A robot's turret needs a floor that ties everything above it to the slewing ring.

- Datum: turning axis, +x to the rear.
- Ring below: 350 mm bore, twelve M10 threads on a 375 mm circle, the first on +x.
- Two upright steel plates, 15 mm thick, are welded on top with inner faces at y = ±108, from x = -175 to 215.
- A 36 mm stop pin is welded in at (130, 0).
- A 32 mm cable bundle rises on the axis.
- The fixed drive's pinion, 92 mm across, lies below at radius 126, at 180° in the middle position. It must come out upward without lifting the turret.
- M8 posts at (-222, ±110), (-186, ±164), (120, ±210).
- Boxes: M6 at (167, ±55), (167, 150), (-149, 150); M4 at (104, 80), (-54, 80). Earth stud M6 at (-90, -60).
- Fixed guard screws leave 264 mm radius.
- Load: about 200 kg and 0.42 kN m overturning at rest. Yearly need: 50.

Everything stands on this one disc, so it is 25 mm S235, laser-cut to 516 mm. That leaves 6 mm to the guard's screws.

Welding the upright plates pulls it out of flat. The underside is therefore faced afterwards, 2 mm deep, round a spigot of 349.88 mm that centres the floor in the ring. Four plain holes hold it for that cut.

The twelve M10 heads sink into 18 mm counterbores, 11 mm deep, so they stay below the surface. That leaves 12 mm of steel under each head.

For the pinion there is a 110 mm hatch at the same 126 mm radius, but at 165°. It comes over the pinion when the turret turns 15°. Two M5 threads hold its lid.

The cables pass a 50 mm centre hole. The stop pin's hole is 36.4 mm, for welding. Threads for posts, boxes and earth stud are cut straight into the plate.

The part in build123d (millimetres):

```python
"""Turret floor. Its underside is faced after welding, round a spigot that centres it in the slewing ring."""

import math
from build123d import *

RING_PLAY = 0.12
PITCH = {3: 0.5, 4: 0.7, 5: 0.8, 6: 1, 8: 1.25, 10: 1.5, 12: 1.75, 16: 2, 20: 2.5}
CLEAR = {3: 3.4, 4: 4.5, 5: 5.5, 6: 6.6, 8: 9, 10: 11, 12: 13.5, 20: 22}
CLAMP_H = 25
RING_PILOT = 350
RING_SEAT = 2
FLOOR_BOLTS = 187.5
WAIST_MODULE = 4
RING_TEETH = 84
PINION_TEETH = 21
WAIST_X = -WAIST_MODULE * (RING_TEETH - PINION_TEETH) / 2
FLOOR_T = 25
FLOOR_R = 258
WAIST_STOP_R = 130
WAIST_PIN_D = 36
FIXTURE_HOLES = [(x, y) for x in (-50, 50) for y in (-85, 85)]
HATCH_D, HATCH_ANGLE, HATCH_BOLTS = 110, 165, 64
FRONT_POSTS, REAR_POSTS = ([(x, side * y) for x, y in posts for side in (-1, 1)] for posts in ([(-222, 110), (-186, 164)], [(120, 210)]))
SKIRT_POSTS = FRONT_POSTS + REAR_POSTS
JUNCTION = (192, 0)
ISLAND = (9, 150)
ISLAND_SIZE = (300, 44, 50)
SWITCH_BOX, SWITCH_BOX_SIZE = (25, 80), (170, 30, 22)
TURRET_EARTH = (-90, -60)
UNDER = (Align.CENTER, Align.CENTER, Align.MAX)


def polar(r, angle, centre=(0, 0)):
    return centre[0] + r * math.cos(math.radians(angle)), centre[1] + r * math.sin(math.radians(angle))


def spots(points, z=0):
    return [Pos(x, y, z) for x, y in points]


def circle_of(r, count, z=0, start=45, centre=(0, 0)):
    return spots([polar(r, start + 360 * k / count, centre) for k in range(count)], z)


def within(frame, seats, lift=0):
    return [frame * seat * Pos(0, 0, lift) for seat in seats]


def rod(d, z0, z1, mode=Mode.ADD):
    with Locations((0, 0, (z0 + z1) / 2)):
        Cylinder(d / 2, abs(z1 - z0), mode=mode)


def holes(seats, d, depth):
    """Holes that go down from each seat."""
    with Locations(*seats):
        Cylinder(d / 2, depth, align=UNDER, mode=Mode.SUBTRACT)


def taps(seats, m, depth):
    """Blind threads, with the core hole three pitches deeper."""
    holes(seats, m, depth)
    holes(seats, m - PITCH[m], depth + 3 * PITCH[m])


def groove(d0, d1, z0, z1):
    with BuildSketch(Plane.XY.offset(z0)) as section:
        Circle(max(d0, d1) / 2)
        Circle(min(d0, d1) / 2, mode=Mode.SUBTRACT)
    extrude(section.sketch, z1 - z0, mode=Mode.SUBTRACT)


JUNCTION_SEATS = spots([(-25, -55), (-25, 55)])
ISLAND_SEATS = spots([(side * (ISLAND_SIZE[0] / 2 + 8), 0) for side in (-1, 1)])
HATCH = Rot(0, 0, HATCH_ANGLE) * Pos(-WAIST_X, 0)
HATCH_SEATS = spots([(-HATCH_BOLTS, 0), (HATCH_BOLTS, 0)])
SWITCH_BOX_SEATS = spots([(side * (SWITCH_BOX_SIZE[0] / 2 - 6), 0) for side in (-1, 1)])

with BuildPart() as floor:
    rod(2 * FLOOR_R, 0, FLOOR_T)
    rod(2 * CLAMP_H, 0, FLOOR_T, Mode.SUBTRACT)
    groove(RING_PILOT - RING_PLAY, 2 * FLOOR_R + 2, 0, RING_SEAT)
    holes(spots(FIXTURE_HOLES, FLOOR_T), CLEAR[6], FLOOR_T)
    holes(circle_of(FLOOR_BOLTS, 12, FLOOR_T, 0), CLEAR[10], FLOOR_T)
    holes(circle_of(FLOOR_BOLTS, 12, FLOOR_T, 0), 18, 11)
    holes([Pos(WAIST_STOP_R, 0, FLOOR_T)], WAIST_PIN_D + 0.4, FLOOR_T)
    holes([HATCH * Pos(0, 0, FLOOR_T)], HATCH_D, FLOOR_T)
    taps(within(HATCH, HATCH_SEATS, FLOOR_T), 5, 10)
    holes(spots(SKIRT_POSTS, FLOOR_T), 8, FLOOR_T)
    taps(within(Pos(*JUNCTION, FLOOR_T), JUNCTION_SEATS) + within(Pos(*ISLAND, FLOOR_T), ISLAND_SEATS) + spots([TURRET_EARTH], FLOOR_T), 6, 12)
    taps(within(Pos(*SWITCH_BOX, FLOOR_T), SWITCH_BOX_SEATS), 4, 10)

result = floor.part
```
